A drone's left tail panel rises inward from its boom at 28° to the horizontal. Its root fitting is wanted, 100 a year: it joins panel to boom and must come off with simple tools.

Measure up the panel from the boom's axis, and aft from the front pin. Two 9.9 mm pins stand out of the boom along the panel, at 0 and 117 aft, ending 54 up; each has an M4 cross thread 41 up, reached from the panel's underside. They are glued into the boom while bolted in this fitting, which sets their depth. A 14 mm round socket, which stays with the panel, sits 74 aft, from about 33 to 47 up; a 14 mm plug fixed in the boom enters it from below. The boom is a rounded section about 56 wide, its top 30 above its axis. The panel's 0.6 mm skins start 48 up: chord 269, thickness 33, leading edge 39 ahead of the front pin. A 12 mm spar tube starts 42 up, at 28% of the chord, leaning 8.6° aft. One 2.9 mm screw enters from above, 72 up and 184 aft. Air load is about 40 N, centred 340 further up the panel, whose far end is also held.

Pins, spar, socket and boom all meet here at odd angles, so I sinter one piece of PA12 that holds them all. Its underside is shaped to the boom with a 0.12 mm gap and a 2 mm sole. Outside it continues the panel's section down to the boom; above, a tongue reaches 35 mm into the skins for bonding.

The inside is hollow, with walls of 1 mm in the tongue and 1.7 mm below it, and material stays where force passes. Each pin has a 16 mm column with a 10.1 mm bore, braced to both faces by a 3 mm web. With the pins 117 mm apart, the panel cannot twist on the boom. The spar runs in a solid block 16 mm wide.

An M4 bolt from below locks each pin. Its head sits in an 8.5 mm recess, leaving 3 mm of plastic between head and pin. With two bolts out and the far end freed, the panel slides off. The socket's bore is 14.2 mm, for glue.

CAD program (CadQuery, mm):

```python
"""Left tail foot, built as the right one and mirrored.

The origin lies on the boom's axis. Up the panel is -X; aft is +Y, with the front pin at Y = 1148; +Z points out of the panel's upper face.
"""

import math
import cadquery as cq

CLEAR = {2: 2.4, 3: 3.4, 4: 4.5, 5: 5.5, 6: 6.6}  # ISO 273 clearance holes
CREST = 0.32  # where a section is thickest
SKIN = 0.6
SEAM, BOND = 0.08, 0.12  # half a glue line between two rims; glue line under a skin
BOOM_END, BOOM_DRAFT = 1405, 0.04
BOOM_ROWS = ((910, 28, 30, 44, 3.5, 3.5), (1020, 28, 30, 35, 3.5, 3.5), (1280, 28, 30, 35, 3.5, 3.5),
             (1340, 30, 29, 33, 2.4, 2.4), (BOOM_END, 29, 29, 29, 2, 2))
TAIL_SLOPE = 28
TAIL_LEAD, TAIL_TRAIL, TAIL_CROWN = (1100, 0.195), (1376, 0.04), 0.06
TAIL_ROOT = 48
TAIL_SPAR_D, TAIL_SPAR_AT, TAIL_SPAR_X = 12, 0.28, 42  # carbon tube and its part of the chord
TONGUE, TIP_WALL = 35, 1  # how far the foot reaches into the skins, and its wall there
FOOT_SCREW = (72, 1332)
TAIL_PINS_Y, TAIL_PLUG_Y, TAIL_PIN_D, TAIL_PIN_END = (1148, 1265), 1222, 10, 54
TAIL_BOLT_X, TAIL_BOLT_SEAT = 41, 8  # a bolt goes from the foot's underside into each pin
SLIDE = 0.1
PLAY = 0.2
PLUG_D = 14


def mix(a, b, part):
    return a + (b - a) * part


def spline(points, periodic=False):
    return cq.Edge.makeSpline(points, periodic=periodic, parameters=list(range(len(points) + periodic)))


def chord_y(x, part):
    return mix(TAIL_LEAD[0] + TAIL_LEAD[1] * x, TAIL_TRAIL[0] + TAIL_TRAIL[1] * x, part)


def foil_curve(run):
    """Height from 1 at the crest (run 0) to 0 at the leading edge (-1) or the trailing edge (1)."""
    if run < 0:
        square = max(1 - run * run, 0)
        return mix(square, math.sqrt(square), 0.9)
    return 1 - (math.hypot(run, 0.5) - 0.5) / (math.hypot(1, 0.5) - 0.5)


def crest_run(part):
    return (part - CREST) / (CREST if part < CREST else 1 - CREST)


def foil_point(x, part, side, depth=0.0):
    """A point of the upper (side 1) or lower (-1) surface at that part of the chord, depth under the paint."""
    height = (chord_y(x, 1) - chord_y(x, 0)) * TAIL_CROWN

    def at(s):
        return cq.Vector(x, chord_y(x, s), side * (SEAM + SKIN * s + height * foil_curve(crest_run(s))))
    aft = (at(part + 1e-7) - at(part)).normalized()
    return at(part) + cq.Vector(0, aft.z, -aft.y) * (side * depth)


def foil_spot(x, y):
    """The plane that touches the upper surface at x, y; its normal points outward."""
    part = (y - chord_y(x, 0)) / (chord_y(x, 1) - chord_y(x, 0))
    here, aft, outboard = (foil_point(x + dx, part + ds, 1) for dx, ds in ((0, 0), (0, 1e-4), (1, 0)))
    return cq.Plane(origin=here, xDir=outboard - here, normal=(outboard - here).cross(aft - here))


def foil_run(x, side, depth, front, back):
    return [foil_point(x, mix(math.sqrt(front), math.sqrt(back), k / 20) ** 2, side, depth) for k in range(21)]


def foil_section(x, depth, front, back):
    upper, lower = (foil_run(x, side, depth, front, back) for side in (1, -1))
    return cq.Wire.assembleEdges([
        spline(upper),
        cq.Edge.makeLine(upper[-1], lower[-1]),
        spline(lower[::-1]),
        cq.Edge.makeLine(lower[0], upper[0]),
    ])


def panel_room(x0, x1, depth, front, back):
    return cq.Workplane(obj=cq.Solid.makeLoft([foil_section(x, depth, front, back) for x in (x0, x1)], True))


def boom_row(y):
    """Half width, height, depth and both fullnesses at y, on curves that never overshoot the rows."""
    def slope(k, i):
        rates = [(b[i] - a[i]) / (b[0] - a[0]) for a, b in zip(BOOM_ROWS[max(k - 1, 0):], BOOM_ROWS[max(k, 1):k + 2])]
        return 2 * rates[0] * rates[-1] / (rates[0] + rates[-1]) if rates[0] * rates[-1] > 0 else 0
    k = sum(row[0] <= y for row in BOOM_ROWS)
    a, b = BOOM_ROWS[k - 1], BOOM_ROWS[k]
    step = b[0] - a[0]
    t = (y - a[0]) / step
    return [mix(a[i], b[i], t * t * (3 - 2 * t)) + step * t * (1 - t) * mix(slope(k - 1, i), -slope(k, i), t) for i in range(1, len(a))]


def boom_half(y, side):
    """Half width, height and fullness of the top (side 1) or the keel (-1)."""
    half, top, bottom, above, below = boom_row(y)
    return (half, top, above) if side > 0 else (half, bottom, below)


def boom_run(y, side, depth=0.0):
    """Half a section of the boom from rim to rim, depth under the paint."""
    def at(v, turn):
        half, high, n = boom_half(v, side)
        c, s = math.cos(turn), math.sin(turn)
        reach = (abs(c) ** n + abs(s) ** n) ** (-1 / n)
        return cq.Vector(half * c * reach * (1 - BOOM_DRAFT * s * reach), v, side * (SEAM + high * s * reach))
    points = []
    for turn in (math.pi * k / 16 for k in range(17)):
        normal = (at(y + 0.02, turn) - at(y - 0.02, turn)).cross(at(y, turn + 0.01) - at(y, turn - 0.01)).normalized() * side
        p = at(y, turn) - normal * depth
        points.append(cq.Vector(p.x, y, side * max(side * p.z, SEAM)))
    return points


def boom_body(y0, y1, grow):
    """A length of the boom as a solid, for the pieces that are bedded on it."""
    def ring(y):
        upper, lower = boom_run(y, 1, -grow), boom_run(y, -1, -grow)
        return cq.Wire.assembleEdges([spline(lower[8:0:-1] + upper + lower[15:8:-1], periodic=True)])
    return cq.Solid.makeLoft([ring(mix(y0, y1, k / 14)) for k in range(15)])


def tail_spar_plane(x):
    a, b = (cq.Vector(u, chord_y(u, TAIL_SPAR_AT), 0) for u in (x, x + 1))
    return cq.Plane(origin=a, xDir=(0, 0, 1), normal=b - a)


def along_x(d, length, places_y):
    """Round bars along the panel from X = 0."""
    return cq.Workplane("YZ").pushPoints([(y, 0) for y in places_y]).circle(d / 2).extrude(length)


def along_bolts(d, z0, z1):
    """Round bars on the axes of the two bolts."""
    return (
        cq.Workplane("XY", origin=(0, 0, z0))
        .pushPoints([(TAIL_BOLT_X, y) for y in TAIL_PINS_Y])
        .circle(d / 2)
        .extrude(z1 - z0)
    )


def tail_seats(room, x, screw):
    """What stays solid in a hollow fitting: round the spar and under the screw."""
    return (
        room
        .cut(cq.Workplane(tail_spar_plane(x)).box(60, TAIL_SPAR_D + 4, 160))
        .cut(cq.Workplane("XY").box(8, 35, 60).translate((screw[0], screw[1] + 12.5, 0)))
    )


def make_right_tail_foot():
    """Bedded on the boom and bolted to its two pins; carries the spar and the servo's socket. A piece of its own"""
    bed, sole = (
        cq.Workplane(obj=boom_body(1085, 1400, BOND + wall).rotate(cq.Vector(0, 0, 0), cq.Vector(0, 1, 0), TAIL_SLOPE))
        for wall in (0, 2 * TIP_WALL)
    )
    end = TAIL_ROOT + TONGUE

    hollow = (
        panel_room(20, end + 1, SKIN + BOND + TIP_WALL, 0.04, 0.86)
        .cut(sole)
        .cut(along_x(TAIL_PIN_D + 6, TAIL_PIN_END + 2, TAIL_PINS_Y))
        .cut(along_x(PLUG_D + 6, 48, [TAIL_PLUG_Y]))
        .cut(along_bolts(12, 0, -20))
    )
    for y in TAIL_PINS_Y:
        web = cq.Workplane("XY").box(TAIL_PIN_END, 3, 60).translate((TAIL_PIN_END / 2, y, 0))
        hollow = hollow.cut(web)
    hollow = tail_seats(hollow, end, FOOT_SCREW)

    return (
        panel_room(12, TAIL_ROOT - SEAM, 0, 0, 1)
        .union(panel_room(TAIL_ROOT - 3, end, SKIN + BOND, 0.03, 0.88))
        .cut(hollow)
        .cut(bed)
        .cut(along_x(TAIL_PIN_D + SLIDE, TAIL_PIN_END, TAIL_PINS_Y))
        .cut(along_bolts(CLEAR[4], 0, -TAIL_BOLT_SEAT))
        .cut(along_bolts(8.5, -TAIL_BOLT_SEAT, -TAIL_BOLT_SEAT - 12))
        .cut(along_x(PLUG_D + PLAY, 50, [TAIL_PLUG_Y]))
        .cut(cq.Workplane(tail_spar_plane(TAIL_SPAR_X)).circle((TAIL_SPAR_D + PLAY) / 2).extrude(60))
        .cut(cq.Workplane(foil_spot(*FOOT_SCREW)).circle(2.3 / 2).extrude(-8))
    )


result = make_right_tail_foot().mirror("YZ")
```
